Each knee of a toy robot dinosaur wears a see-through blue ring that makes the fixed leg look jointed. With four knees to a toy, 240,000 are needed a year. The leg has a flat round seat, 28.0 mm across and sunk into its side. Measured outward from the seat, a cap 18 mm across starts at 4.0 mm, and its stem, 4.8 to 5.0 mm across, runs down the middle and stops 0.05 mm short of the seat, so that the cap lands on the ring first. The cap is drawn toward the leg and is all that holds the ring. The ring carries no working load, only that clamping and the knocks of a toy that is dropped indoors.

Clear and knock-proof means polycarbonate, moulded. The ring is 27.6 mm across, which leaves 0.2 mm all round in the seat, and 5.8 mm high with a rounded shoulder.

It is a shell, not a solid disc, because thick clear mouldings sink and show it. Its wall is about 1.3 mm throughout. The skirt stands on the leg. A web at 2.7 to 4.0 mm carries the cap, and the hole in it is 5.2 mm for the stem. The cap lies in a recess, 18.2 mm across and 1.8 mm deep, so its edge is covered and a fingernail finds little to lift.

The ring needs no fixing of its own, since the cap clamps the web. Every upright face has some draft, and the part leaves a plain two-part mould along its axis.

Polycarbonate cracks from sharp notches, and a knock would find two: the inner corners at the foot of the recess and at the top of the hollow under the shoulder. Both therefore have a radius of 0.4 mm, nearly a third of the wall. The cap has only 0.1 mm of room at its side, and with a square edge it would ride on the radius in the recess, about 0.1 mm above the web. Its designer is asked for a 0.4 mm bevel round its lower edge, which clears the radius even when the cap sits hard to one side.

The model, in build123d:

```python
"""Knee ring."""

from build123d import *

KNEE_R = 13.8
KNEE_RING_HEIGHT = 5.8
KNEE_CAP_R = 9
KNEE_CAP_SEAT = 4.0
KNEE_STEM = 5.0
KNEE_CORNER = 0.4  # radius of the inner corners; the cap's lower edge needs a bevel to clear it

seat, wall = KNEE_CAP_SEAT, 1.3
with BuildPart() as ring:
    with BuildSketch(Plane.XZ):
        with BuildLine():
            Polyline((KNEE_CAP_R + 0.2, KNEE_RING_HEIGHT), (KNEE_CAP_R + 0.1, seat), (KNEE_STEM / 2 + 0.1, seat), (KNEE_STEM / 2 + 0.15, seat - wall), (KNEE_CAP_R + 1.4, seat - wall), (KNEE_CAP_R + 1.6, seat + 0.3))
            ThreePointArc((KNEE_CAP_R + 1.6, seat + 0.3), (KNEE_R - wall - 0.65, 3.5), (KNEE_R - wall - 0.1, 2))
            Polyline((KNEE_R - wall - 0.1, 2), (KNEE_R - wall, 0), (KNEE_R, 0), (KNEE_R - 0.1, 2))
            ThreePointArc((KNEE_R - 0.1, 2), (KNEE_R - 1.25, 4.7), (KNEE_CAP_R + 1, KNEE_RING_HEIGHT))
            Line((KNEE_CAP_R + 1, KNEE_RING_HEIGHT), (KNEE_CAP_R + 0.2, KNEE_RING_HEIGHT))
        make_face()
    revolve(axis=Axis.Z)
    corners = (KNEE_CAP_R + 0.1, KNEE_CAP_R + 1.6)  # the foot of the recess and the top of the hollow
    fillet([e for e in ring.edges().filter_by(GeomType.CIRCLE) if any(abs(e.radius - r) < 0.01 for r in corners)], KNEE_CORNER)

result = ring.part
```
